This housing holds a robot arm's elbow drive and joins it to the upper arm; 500 are needed a year. Datum is where drive and arm axes cross: the reducer enters from the front, its Ø120 flange, with an O-ring on its rim, seating 76 mm before the datum with twelve M4 screws on a 111 mm circle and a clocking pin, its Ø92 body continuing behind, reacting 200 N m at peak. Square to this, the arm's spigot has its shoulder 74 mm out and is Ø110 for 9.8 mm, then Ø108.6 with an O-ring to its end at 14 mm, with sixteen tapped M5 holes 5 mm from the shoulder and a 3 mm pin toward the cap, and a rubber band 2 mm thick covers the screws; at the back a Ø126 cap closes on a plane that crosses the drive axis at 50.5 mm and rises 0.28 mm per mm toward the arm, and its three M3 posts stand on a 107 mm circle at 60°, 180° and 300° from the arm, clamping a 3 mm heat plate whose underside is 52.2 mm from the datum; the back one has a 30 mm standoff under the plate. In front turns the forearm's collar: the joint is zeroed where a 3 mm gauge drops into that collar's slot and into a notch in the housing's front edge, on the arm's side. The workshop is dusty and washed down.

The housing must link two square interfaces, stay light and keep water out. I make it a T-shaped A356 sand casting, treated to T6, with 3.5 mm walls; round the reducer's flange they are cast 5 mm thick and machined to 3 mm. One core forms the connected cavities, and a 7 mm blend joins barrel and neck.

The reducer seats on an internal ring 8 mm thick. Its bore is 103 mm, so the 92 mm body passes. At peak torque each M4 carries 200 / (12 × 0.0555) = 300 N. Preloaded to 3.5 kN, it holds 525 N at a friction of 0.15. The tapped holes run through the ring into the dry cavity, past the flange's O-ring, so the screws need sealant under their heads.

The neck ends in a collar bored for the spigot, with a slot for the pin and sixteen milled flats for the radial screw heads.

Three cast lugs carry the cap's posts. The back one is 30 mm lower than the others, because the sloping rim is only 35.5 mm above the datum there. Fitting faces get 2 mm of machining stock.

The part in FreeCAD (millimetres):

```python
"""Elbow housing."""

import FreeCAD as App
import Part
from FreeCAD import Vector
from math import hypot, radians, tan

WALL = 3.5
CAST_RADIUS = 3
STOCK = 2
CORE_PRINT = 25
PRESS = 0.01
LEAD_IN = 0.5
HEAD_SINK = 0.2
SEAT_CORNER = 1.5
NOSE_STEP = 0.7
NOSE_LENGTH = 4.2
SLOT_WIDTH = 3.04
SLOT_DEPTH = 5.5
ZERO_NOTCH, ZERO_NOTCH_DEPTH, ZERO_NOTCH_LENGTH = 3, 1.2, 2.5  # the joint is zeroed where a gauge drops into this notch and the slot in the forearm's collar
POSTS = (60, 180, 300)
NECK_STEP = 0.5
CAP_STUD = 6
WELL_DEPTH = 4.3
LUG_HEIGHT = 11
RELIEF = 0.8
POINT = tan(radians(90 - 118 / 2))


def evenly(count):
    return tuple(360 * (k + 0.5) / count for k in range(count))


# Sizes of the joint (radii, not diameters); rim, top, boss_at, relief_top and relief_apex count from the crossing of the axes
front, neck = 86, 64
radius, blend, rim, slope, top = 63, 7, 50.5, 0.28, 75
cap_wall, cap_circle, lug, lug_spot = 2.5, 53.5, 4, 5
cap_post, cap_risers, heat_plate = 13, (0, 30, 0), 3
relief_top, relief_slope, relief_apex = 8, 0.45, -33
relief_flank, relief_tip, relief_wing = 0.93, 9, 32
spigot, spigot_length, band, collar = 55, 14, 2, 10
seam_screws, screw_at = 16, 5
gear_flange, seat, seat_ring, seat_bore = 60, 10, 8, 51.5
gear_circle, gear_screws = 55.5, 12
gear_screw = 4
gear_pin = 3
seam_screw, seam_clear = 5, 5.5
button_height, button_seat = 2.75, 10  # ISO 7380
cap_screw, cap_pitch = 3, 0.5

neck_radius = radius - NECK_STEP
collar_radius = neck_radius - band
gland = spigot - NOSE_STEP
boss_at = top - WELL_DEPTH - cap_wall
inside = radius - WALL
ring_end = seat + seat_ring


def turned(corners):
    """Turns a closed profile of (radius, z) about the Z axis."""
    points = [Vector(r, 0, z) for r, z in corners]
    face = Part.Face(Part.makePolygon(points + points[:1]))
    return face.revolve(Vector(0, 0, 0), Vector(0, 0, 1), 360)


def round_off(shape, corners, size):
    """Fillets the circles that these corners of the profile have drawn."""
    edges = [e for e in shape.Edges if isinstance(e.Curve, Part.Circle)
             and any(abs(e.Curve.Radius - r) < 1e-4 and abs(e.CenterOfMass.z - z) < 1e-4 for r, z in corners)]
    return shape.makeFillet(size, edges)


def slot(start, end, r, low, height):
    """An upright slot along X, between the centres of its ends."""
    a, b = Vector(start, r, low), Vector(end, r, low)
    c, d = Vector(end, -r, low), Vector(start, -r, low)
    wire = Part.Wire([
        Part.LineSegment(a, b).toShape(),
        Part.Arc(b, Vector(end + r, 0, low), c).toShape(),
        Part.LineSegment(c, d).toShape(),
        Part.Arc(d, Vector(start - r, 0, low), a).toShape()])
    return Part.Face(wire).extrude(Vector(0, 0, height))


def below(shape, origin, normal):
    """What lies behind the plane."""
    size = 400
    box = Part.makeBox(size, size, size, Vector(-size / 2, -size / 2, 0))
    box.Placement = App.Placement(origin, App.Rotation(Vector(0, 0, 1), normal))
    return shape.cut(box)


def from_rear(r, z, angles):
    """Places on a circle, for what goes in toward -z."""
    return [App.Placement(Vector(0, 0, 0), App.Rotation(Vector(0, 0, 1), a))
            * App.Placement(Vector(r, 0, z), App.Rotation()) for a in angles]


def placed(shape, places):
    return [shape.transformed(at.toMatrix()) for at in places]


neck_seam = App.Placement(Vector(neck + collar, 0, 0),
                          App.Rotation(Vector(0, 0, 1), Vector(0, -1, 0), Vector(1, 0, 0)))
lug_seats = [from_rear(cap_circle, boss_at - cap_post - heat_plate - riser, [angle])[0]
             for angle, riser in zip(POSTS, cap_risers)]

# Shield on the back
flank = hypot(1, relief_flank)
tip_z = relief_apex + relief_tip * flank
tip_y = relief_tip * relief_flank / flank
tangent_z = tip_z - relief_tip / flank
wing = relief_apex + radius * relief_flank
left, right = Vector(-relief_wing, -tip_y, tangent_z), Vector(-relief_wing, tip_y, tangent_z)
shield_wire = Part.Wire([
    Part.Arc(left, Vector(-relief_wing, 0, tip_z - relief_tip), right).toShape(),
    Part.LineSegment(right, Vector(-relief_wing, radius, wing)).toShape(),
    Part.LineSegment(Vector(-relief_wing, radius, wing), Vector(-relief_wing, -radius, wing)).toShape(),
    Part.LineSegment(Vector(-relief_wing, -radius, wing), left).toShape()])
shield = Part.Face(shield_wire).extrude(Vector(-2 * radius, 0, 0))
shield = shield.common(Part.makeCylinder(radius + RELIEF, 4 * radius, Vector(0, 0, -2 * radius)))
shield = below(shield, Vector(-radius, 0, relief_top), Vector(-relief_slope, 0, 1))

# Barrel and neck with their blend
barrel = Part.makeCylinder(radius, front + 2 * radius, Vector(0, 0, -front))
barrel = barrel.rotated(Vector(0, 0, 0), Vector(0, 0, 1), 180)
neck_tube = Part.makeCylinder(neck_radius, 2 * radius)
neck_tube.Placement = App.Placement(Vector(0, 0, 0),
                                    App.Rotation(Vector(0, 1, 0), Vector(0, 0, 1), Vector(1, 0, 0)))
skin = barrel.fuse(neck_tube)
skin = skin.makeFillet(blend, [e for e in skin.Edges if isinstance(e.Curve, Part.BSplineCurve)])
skin = skin.fuse(shield)
skin = below(skin, Vector(neck, 0, 0), Vector(1, 0, 0))
part = skin.fuse(Part.makeCylinder(collar_radius, collar, Vector(neck, 0, 0), Vector(1, 0, 0)))

# What the core leaves free: all but the wall, the reducer's seat, the collar's ring and three lugs
recess, bore = gear_flange - STOCK, seat_bore - STOCK
end = front + top + 2 * CORE_PRINT
room = turned([(0, -2 * CORE_PRINT), (recess, -2 * CORE_PRINT), (recess, seat - STOCK), (bore, seat - STOCK),
               (bore, ring_end), (inside, ring_end), (inside, end), (0, end)])
room = round_off(room, [(recess, seat - STOCK), (inside, ring_end)], STOCK)
room = room.transformed(App.Placement(Vector(0, 0, -front), App.Rotation(Vector(0, 0, 1), 180)).toMatrix())

# The core in the collar and below it: it leaves a thick ring for the bore
collar_core, neck_inside, low = gland - STOCK, neck_radius - WALL, -spigot_length - 1
collar_room = turned([(0, 2 * CORE_PRINT), (collar_core, 2 * CORE_PRINT), (collar_core, low),
                      (neck_inside, low - 1), (neck_inside, -neck - collar), (0, -neck - collar)])
collar_room = round_off(collar_room, [(neck_inside, low - 1)], CAST_RADIUS)
room = room.fuse(collar_room.transformed(neck_seam.toMatrix()))
room = room.cut(placed(slot(0, 4 * lug, lug, -LUG_HEIGHT, LUG_HEIGHT + STOCK), lug_seats))

part = part.cut(room)
part = below(part, Vector(0, 0, rim), Vector(-slope, 0, 1))

# Reducer's seat
gear_seat = turned([(0, 0), (gear_flange + LEAD_IN, 0), (gear_flange, LEAD_IN), (gear_flange, seat), (seat_bore, seat),
                    (seat_bore, ring_end + 0.5), (0, ring_end + 0.5)])
part = part.cut(gear_seat.translated(Vector(0, 0, -front)))
part = part.cut(placed(Part.makeCylinder(lug_spot, LUG_HEIGHT), lug_seats))

zero_notch_at = radius - ZERO_NOTCH_DEPTH + ZERO_NOTCH / 2
part = part.cut(slot(zero_notch_at, zero_notch_at + 6, ZERO_NOTCH / 2, -front, ZERO_NOTCH_LENGTH))

# Screw and pin holes right through the seat's ring
screw_hole = Part.makeCylinder(gear_screw / 2, seat_ring + 1.6, Vector(0, 0, -0.1))
part = part.cut(placed(screw_hole, from_rear(gear_circle, seat - front, evenly(gear_screws))))
pin_hole = Part.makeCylinder(gear_pin / 2 - PRESS, seat_ring + 1.1, Vector(0, 0, -0.1))
part = part.cut(placed(pin_hole, from_rear(gear_circle, seat - front, [180])))

# Tapped holes in the lugs, drilled two pitches beyond the tap
core, depth = (cap_screw - cap_pitch) / 2, CAP_STUD + 1
deep = depth + 2 * cap_pitch
lug_hole = turned([(0, 0.1), (cap_screw / 2, 0.1), (cap_screw / 2, -depth), (core, -depth),
                   (core, -deep), (0, -deep - POINT * core)])
part = part.cut(placed(lug_hole, lug_seats))

# Flats on which the heads lie, sunk under the band
head_seat = collar_radius - button_height - HEAD_SINK
seat_width = button_seat + 2 * SEAT_CORNER
seam_places = [neck_seam * at for at in from_rear(0, 0, evenly(seam_screws))]
pocket = Part.makeBox(2 * seam_screw, seat_width, collar, Vector(head_seat, -seat_width / 2, -collar))
pocket = pocket.makeFillet(SEAT_CORNER, [e for e in pocket.Edges if e.BoundBox.ZLength > collar / 2])
part = part.cut(placed(pocket, seam_places))

# Bore, with the cone that leads the O-ring in, right through the collar's ring
bore_depth = spigot_length + 5
collar_step = spigot_length - NOSE_LENGTH
collar_bore = turned([(0, 0), (spigot + LEAD_IN, 0), (spigot, -LEAD_IN), (spigot, -collar_step - 0.1),
                      (gland, -collar_step - 0.1 - NOSE_STEP), (gland, -bore_depth), (0, -bore_depth)])
part = part.cut(collar_bore.transformed(neck_seam.toMatrix()))

# Pin slot
pin_slot = Part.makeBox(collar + 2, SLOT_WIDTH, 2 * SLOT_DEPTH,
                        Vector(spigot - (collar + 2) / 2, -SLOT_WIDTH / 2, -SLOT_DEPTH))
part = part.cut(pin_slot.transformed(neck_seam.toMatrix()))

# Screw holes in the collar
collar_hole = Part.makeCylinder(seam_clear / 2, head_seat - spigot + 1.1,
                                Vector(head_seat + 0.1, 0, -screw_at), Vector(-1, 0, 0))
part = part.cut(placed(collar_hole, seam_places))

result = part.removeSplitter()
Part.show(result)
```
